Last link of a robot arm, between its seventh joint and the tool flange. Operators hold it to guide the arm. Datum: the joint's output face; toward the tool is positive.

- Joint: 24 mm spigot, 3 mm high; eight M3 on a 44 mm circle in 45° steps; 3 mm dowel 16 mm from the axis, at 90°. Its fixed gear, 70 mm across, starts at -15; a fixed ring, 97 mm across, at -19.
- Tool flange: 80 x 3 mm disc on a seat at 19.5; six M3 on a 73 mm circle from 30°.
- Circuit board: 56 mm across, at 9, on two M2.5 screws 32 mm apart on the x axis.
- Push button and gripper socket: M8 x 1, 11 mm collars, axes at height 10, headings 45 and 135°.
- Load: 36 N m torque peak, with a 5 kg tool load.
- Handled daily, coolant splash; 150 a year.

Nearly every interface is round and on one axis, so the housing is turned from 6061-T6 bar, then milled outside and drilled. Nickel plating stands up to coolant, but it is wrong for a grip that is held daily: nickel can give operators a skin allergy. So the housing is hard anodised, 25 µm thick, and sealed in hot water without nickel salts. About half of the coat grows outward, which would close the dowel's 3.02 mm hole to 2.995 mm, so fits and threads are masked.

A 4 mm web sits on the joint. Eight M3 at about 2 kN hold 8 x 2,000 x 0.15 x 0.022 = 53 N m by friction, against 36, and the dowel backs them up. Behind the web a skirt of 74 mm bore reaches back over the gear's edge and ends 1 mm from the fixed ring, which shields the joint from splashes.

In front, a 66 mm room takes the board. The wall round it is thick enough for the M8 x 1 threads, with flats of 12 mm under the collars. A rim 3 mm high centres the flange's disc.

The outside is 86 mm across, with a 94 mm rim at the rear. Away from the button, the rim runs on as a slant-edged boss.

CAD program (build123d, mm):

```python
"""Tool housing; hard anodised 0.025 thick and sealed without nickel salts, with fits and threads masked."""

import math
from collections import namedtuple
from build123d import *

Family = namedtuple("Family", "name shaft bore bearing race_out race_wide inner_out outer_in seal_out seal_wide nose nose_seal tube tube_bore steady pilot dowel dowel_r "
                              "plate brake brake_long post_circle motor_ring output_ring board lead_hole lead_r screw")
Steady = namedtuple("Steady", "bearing inner_out outer_in race_out race_wide")
LARGE = Family("large", 30, 22, "6806", 42, 7, 33.8, 38.2, 37, 4, 25, 32, 20, 18, Steady("6704", 22, 25, 27, 4), 40, 5, 28, 7, 58, 13, 70, 42, 30, 84, 6, 33.5, 3)
SMALL = Family("small", 17, 13, "6803", 26, 5, 19.9, 23.1, 23, 3, 15, 21, 12, 9, Steady("6701", 13.8, 16.1, 18, 4), 24, 3, 16, 6, 34, 11, 41, 32, 22, 58, 4, 19.5, 2.5)
Size = namedtuple("Size", "name family ratio out circle bolt spline spline_circle spline_wide flex flange flange_thick link_bolt "
                          "roller rim collar housing stator stack winding rotor rated peak holding watts")
S14 = Size("14", SMALL, 100, 70, 64, 3, 50, 44, 6, 36, 56, 9, 3, 14, 3, 9, 59, 46, 10, 2.5, 30, 10, 36, 0.3, 70)
SLIP = 0.04
DOWEL_PLAY = 0.02
DOWEL_ANGLE = 90
STOCK = 2
LINK_ANGLE = {LARGE: 53, SMALL: 45}  # of the four link screws between the axes
TOOL_RIM, TOOL_D, TOOL_SKIRT, TOOL_RIM_HIGH, TOOL_WEB, TOOL_ROOM, TOOL_TOP = 94, 86, -18, 8, 4, 66, 19.5
TOOL_PLATE, TOOL_PLATE_THICK, TOOL_SCREWS, TOOL_BUTTON_Z, TOOL_PORTS = 80, 3, 73, 10, (45, 135)
TOOL_BOSS, TOOL_BOSS_HALF, TOOL_COVE = 225, (85, 48), 4  # opposite the button the rim runs on as a boss: its heading, half its angle at rim and tip, and the cove at its slanted edges
TOOL_BOARD_SCREWS = 32
PORT_THREAD = (8, 1)
CLEAR = {2.5: 2.9, 3: 3.4, 4: 4.5, 5: 5.5, 6: 6.6, 8: 9, 10: 11}
CUT = Mode.SUBTRACT
MIDDLE = ((0, 0),)


def polar(r, angle):
    return r * math.cos(math.radians(angle)), r * math.sin(math.radians(angle))


def circle_of(d, count, start=0.0):
    return [polar(d / 2, start + 360 * k / count) for k in range(count)]


def outline(points, plane=Plane.XY):
    """A polygon; a corner's third figure is its radius."""
    with BuildSketch() as sketch:
        Polygon(*[p[:2] for p in points], align=None)
        for p in points:
            if len(p) > 2:
                fillet(sketch.vertices().sort_by_distance((p[0], p[1], 0))[0], p[2])
    face = sketch.face()
    return plane * (face if face.normal_at().Z > 0 else -face)


def turned(points, plane=Plane.XY, mode=Mode.ADD, arc=360):
    """Revolves a profile of (r, z) about the plane's normal; a corner's third figure is its chamfer."""
    corners = []
    for before, p, after in zip([points[-1], *points], points, [*points[1:], points[0]]):
        here = Vector(p[0], 0, p[1])
        corners += [here + (Vector(q[0], 0, q[1]) - here).normalized() * p[2] for q in (before, after)] if len(p) > 2 else [here]
    return revolve(plane * Face(Wire.make_polygon(corners)), Axis(plane.origin, plane.z_dir), arc, mode=mode)


def rod(d, z0, z1, at=MIDDLE, plane=Plane.XY, mode=Mode.ADD):
    with Locations(*[plane.location * Pos(x, y, (z0 + z1) / 2) for x, y in at]):
        Cylinder(d / 2, abs(z1 - z0), mode=mode)


def bore(d, z0, z1, at=MIDDLE, plane=Plane.XY):
    rod(d, z0, z1, at, plane, CUT)


def link_holes(s):
    between = LINK_ANGLE[s.family]
    return [polar(s.spline_circle / 2, half + angle) for half in (0, 180) for angle in (0, between, 90, 180 - between)]


def dowel_hole(s):
    return [polar(s.family.dowel_r, DOWEL_ANGLE)]


def output_seat(s, plane, thick, spot=0):
    """Register, bolt holes and dowel hole of a wall that sits on an output flange; a cast wall is spot-faced for the screws."""
    turned([(0, 0), (s.family.pilot / 2 + 0.5, 0), (s.family.pilot / 2, 0.5), (s.family.pilot / 2, thick), (0, thick)], plane, CUT)
    bore(CLEAR[s.link_bolt], -STOCK, thick, link_holes(s), plane)
    bore(s.family.dowel + DOWEL_PLAY, -STOCK, thick, dowel_hole(s), plane)
    if spot:
        bore(spot, thick - STOCK, thick, link_holes(s), plane)


def tool_board_holes():
    return circle_of(TOOL_BOARD_SCREWS, 2)


def tool_ports():
    """The planes of the hand-guiding button and the gripper socket, on the tool housing's side."""
    return [Plane(Rot(0, 0, angle) * Pos(TOOL_D / 2 - 1, 0, TOOL_BUTTON_Z) * Rot(0, 90, 0)) for angle in TOOL_PORTS]


def tool_housing_blank():
    """z = 0 is J7's output face; the skirt reaches back over the gear."""
    with BuildPart() as blank:
        turned([(SMALL.pilot / 2, 0), (S14.out / 2 + 2, 0), (S14.out / 2 + 2, TOOL_SKIRT), (TOOL_RIM / 2, TOOL_SKIRT, 0.5), (TOOL_RIM / 2, TOOL_TOP, 1),
                (TOOL_D / 2, TOOL_TOP), (TOOL_D / 2, TOOL_TOP + TOOL_PLATE_THICK, 1), ((TOOL_PLATE + SLIP) / 2, TOOL_TOP + TOOL_PLATE_THICK, 0.5), ((TOOL_PLATE + SLIP) / 2, TOOL_TOP),
                (TOOL_ROOM / 2, TOOL_TOP), (TOOL_ROOM / 2, TOOL_WEB), (SMALL.pilot / 2, TOOL_WEB)])
        output_seat(S14, Plane.XY, TOOL_WEB)
    return blank.part


rim, (root, tip), r = TOOL_SKIRT + TOOL_RIM_HIGH, TOOL_BOSS_HALF, TOOL_D / 2
with BuildPart() as waist:
    turned([(r - 2, rim), (r + 12, rim), (r + 12, TOOL_TOP), (r - 2, TOOL_TOP)], Plane(Rot(0, 0, TOOL_BOSS + root + 5)), arc=350 - 2 * root)
    for side in (-1, 1):
        edge, back = TOOL_BOSS + side * root, TOOL_BOSS + side * (2 * root - tip + 8)
        with BuildSketch(Plane.XY.offset(rim)) as cove:
            add(outline([polar(r - 1, edge), polar(r + 11, edge), polar(r + 11, back), polar(r - 1, back)]))
            with Locations(polar(r + TOOL_COVE - 0.03, edge)):
                Circle(TOOL_COVE)
        add(Solid.extrude_linear_with_rotation(cove.sketch.face(), (0, 0, 0), (0, 0, TOOL_TOP - rim), side * (tip - root)))
    bore(TOOL_D, rim, TOOL_TOP)
with BuildPart() as housing:
    add(tool_housing_blank())
    add(waist.part, mode=CUT)
    bore(3, TOOL_TOP - 7, TOOL_TOP, circle_of(TOOL_SCREWS, 6, 30))
    bore(2.5, 0, TOOL_WEB, tool_board_holes())
    for plane in tool_ports():
        bore(PORT_THREAD[0], -12, 0, plane=plane)
        bore(12, 0, 3, plane=plane)

result = housing.part
```
